The removable battery of a small quadcopter also forms the craft's belly. This is its lower shell. Datum: craft's centre at ground level, nose -y, mm.

- Outside flush with the body: y -18 to 33.4, underside z 2.5. Half-width at z 12.5 is 15.4 at y 0 and 12.2 at y 33; at z 2.5 it is about 1.3 less.
- Contents: soft pouch cell 20 x 45 x 9, which swells with age; protection board 16 x 0.8 x 4.4, upright in front of it; polarised plug, 6.4 x 3.8 x 2.5, facing forward at z 11.7, with solder tails behind.
- A lid of the same material closes it for good at z 13.6. The lid's rear tongue carries a release tab, front face y 48, reaching down to z 8.5. A finger pushes the tab forward; 0.8 of movement frees the catch. More than 1.3 could strain the tongue.
- A thumb slides the pack forward and back.
- Falls from 1.5 m; 60,000 a year.

The lid is closed for good, so both halves should weld well: ABS, injection moulded, with 0.9 mm walls.

The floor's inside is at z 3.4, which gives the cell a room 10.2 mm high, with 1.2 mm free for swelling. Two upright stops keep the cell back in a fall. They are slotted 1 mm wide for the protection board, which drops in from above. A wall between them keeps the plug's solder tails off the pouch.

The plug sits in a notch in the front wall, with chamfered corners that accept it one way up only.

Behind the case a 1.2 mm fin reaches back to y 46.7, just 1.3 mm from the release tab, and its top lies 1.3 mm under the tongue. The catch is free before either touches, and a hard push then lands on the fin instead of bending the tongue further.

Five ribs, 12 mm long and 0.4 mm high, give the thumb grip on the underside.

The part in CadQuery (millimetres):

```python
"""Battery case."""

import math
import cadquery as cq

WALL, DRAFT, PLAY = 0.9, 1, 0.2
LEAN = math.tan(math.radians(DRAFT))
ACROSS = (-25, 25)  # wider than the body
DECK_Z = 29
HULL_HALF, END_HALF = 15.7, 8.8
NOSE_Y, NOSE_CORNER_Y, TAIL_Y, TAIL_CORNER_Y = -61.7, -58.5, 51, 48
BELLY_Z = 2.5
CREASE_Z = 12.5
TUCK = 1.7
PACK_FRONT = -18
RIM_Z = 13.6
PACK_REAR = 33.4
LATCH_Y = 47
TAB_Y = (LATCH_Y + 1, LATCH_Y + 2.1)
LATCH_TRAVEL, STOP_T, STOP_Z, STOP_SLOPE = 1.3, 1.2, 6.5, 15  # tongue and tab move so far to the latch's stop; its thickness, and the height and angle of its lower edge
STOP_Y, STOP_TOP = TAB_Y[0] - LATCH_TRAVEL, RIM_Z - LATCH_TRAVEL
GRIP_Y, GRIP_PITCH, GRIP_RIBS, GRIP_RIB = 22, 2.4, 5, (12, 1, 0.4)
CELL, CELL_Y, CELL_STOP_X = (20, 45, 9), 9.3, 7.2
CELL_Z, CELL_FRONT = BELLY_Z + WALL, CELL_Y - CELL[1] / 2
HOUSING = (6.4, 3.8, 1.1)
PLUG_L = 2.5
PLUG_Z = RIM_Z - HOUSING[1] / 2
PROTECTION = (16, 0.8, 4.4)  # the cell's protection board
PROTECTION_Y, PROTECTION_Z = PACK_FRONT + PLUG_L + PROTECTION[1] / 2, RIM_Z - 0.1 - PROTECTION[2]


def block(x, y, z, taper=0, hanging=False):
    """A block between limits, drafted from its foot, or from its top if it hangs."""
    return (
        cq.Workplane("XY", origin=(sum(x) / 2, sum(y) / 2, z[hanging]))
        .rect(x[1] - x[0], y[1] - y[0])
        .extrude(z[not hanging] - z[hanging], taper=taper)
    )


def about(middle, size):
    return middle - size / 2, middle + size / 2


def keyed(section, span, play=0.0, open_by=0.0):
    """The polarised section of the BT2.0 pair, along y. open_by makes it a notch that is open upward."""
    x, z, corner = section[0] / 2 + play, section[1] / 2 + play, section[2]
    half = [(x - corner, -z), (x, corner - z), (x + open_by * LEAN, z + open_by)]
    return (
        cq.Workplane("XZ", origin=(0, span[1], 0))
        .polyline(half + [(-u, v) for u, v in half[::-1]])
        .close()
        .extrude(span[1] - span[0])
    )


def hull_plan(z, inset):
    """Two arcs a side, and a V at the nose and at the tail."""
    waist = HULL_HALF - inset
    corner_x = END_HALF - 0.85 * inset
    nose_y, tail_y = NOSE_CORNER_Y + 0.75 * inset, TAIL_CORNER_Y - 0.75 * inset
    # the arcs run straight fore and aft at the waist
    bulge = waist - corner_x
    nose_r, tail_r = [(bulge**2 + y**2) / (2 * bulge) for y in (nose_y, tail_y)]
    return (
        cq.Workplane("XY", origin=(0, 0, z))
        .moveTo(0, NOSE_Y + 1.07 * inset)
        .lineTo(corner_x, nose_y)
        .radiusArc((waist, 0), -nose_r)
        .radiusArc((corner_x, tail_y), -tail_r)
        .lineTo(0, TAIL_Y - 1.07 * inset)
        .lineTo(-corner_x, tail_y)
        .radiusArc((-waist, 0), -tail_r)
        .radiusArc((-corner_x, nose_y), -nose_r)
        .close()
        .val()
    )


def skin(inset=0.0):
    """The body's sides: drafted above the crease, tucked in below it."""
    levels = [(BELLY_Z - 1, TUCK), (CREASE_Z, (DECK_Z - CREASE_Z) * LEAN), (DECK_Z + 8, -8 * LEAN)]
    return cq.Workplane(obj=cq.Solid.makeLoft([hull_plan(z, inset + lean) for z, lean in levels], True))


def pack_form(inset, z):
    return skin(inset).intersect(block(ACROSS, (PACK_FRONT + inset, PACK_REAR - inset), z, DRAFT, True))


def plug_notch(play):
    """The plug's seat in the front of the case, which takes it one way up only."""
    return keyed(HOUSING, (PACK_FRONT - 1, PACK_FRONT + WALL + 0.5), play, 1).translate((0, 0, PLUG_Z))


def latch_stop():
    """The fin behind the case on which the latch's tongue and tab land once the barb is free."""
    slope = math.tan(math.radians(STOP_SLOPE))
    front, rear = PACK_REAR - WALL, STOP_Y + 1
    below = (
        cq.Workplane("YZ")
        .polyline([
            (front, BELLY_Z - 1),
            (rear, BELLY_Z - 1),
            (rear, STOP_Z + (rear - STOP_Y) * slope),
            (front, STOP_Z + (front - STOP_Y) * slope),
        ])
        .close()
        .extrude(STOP_T, both=True)
    )
    return (
        block(about(0, STOP_T), (PACK_REAR - WALL / 2, STOP_Y), (BELLY_Z, STOP_TOP), 0.6, True)
        .cut(below)
        .faces(">Y").edges("<Z").fillet(0.5)
    )


p = (
    pack_form(0, (BELLY_Z, RIM_Z))
    .cut(pack_form(WALL, (CELL_Z, RIM_Z)))
    .union(latch_stop())
)
for side in (-1, 1):  # stops for the cell, slotted for the protection board
    p = p.union(block(about(side * CELL_STOP_X, 1.2), (PACK_FRONT + 0.5, CELL_FRONT - 0.1), (BELLY_Z + 0.5, RIM_Z - 0.4), 0.5))
p = p.cut(block(about(0, PROTECTION[0] + 1), about(PROTECTION_Y, PROTECTION[1] + PLAY), (PROTECTION_Z, RIM_Z), 0.6, True))
p = p.cut(plug_notch(0.05))
p = p.union(block(about(0, 5.4), (CELL_FRONT - 1.1, CELL_FRONT - 0.05), (BELLY_Z + 0.5, RIM_Z - 0.6), 0.5))  # it keeps the plug's tails off the pouch

# ribs for the thumb
ribs = (
    cq.Workplane("XY", origin=(0, GRIP_Y, BELLY_Z))
    .rarray(1, GRIP_PITCH, 1, GRIP_RIBS)
    .slot2D(*GRIP_RIB[:2])
    .extrude(-GRIP_RIB[2], taper=10)
)

result = p.union(ribs)
```
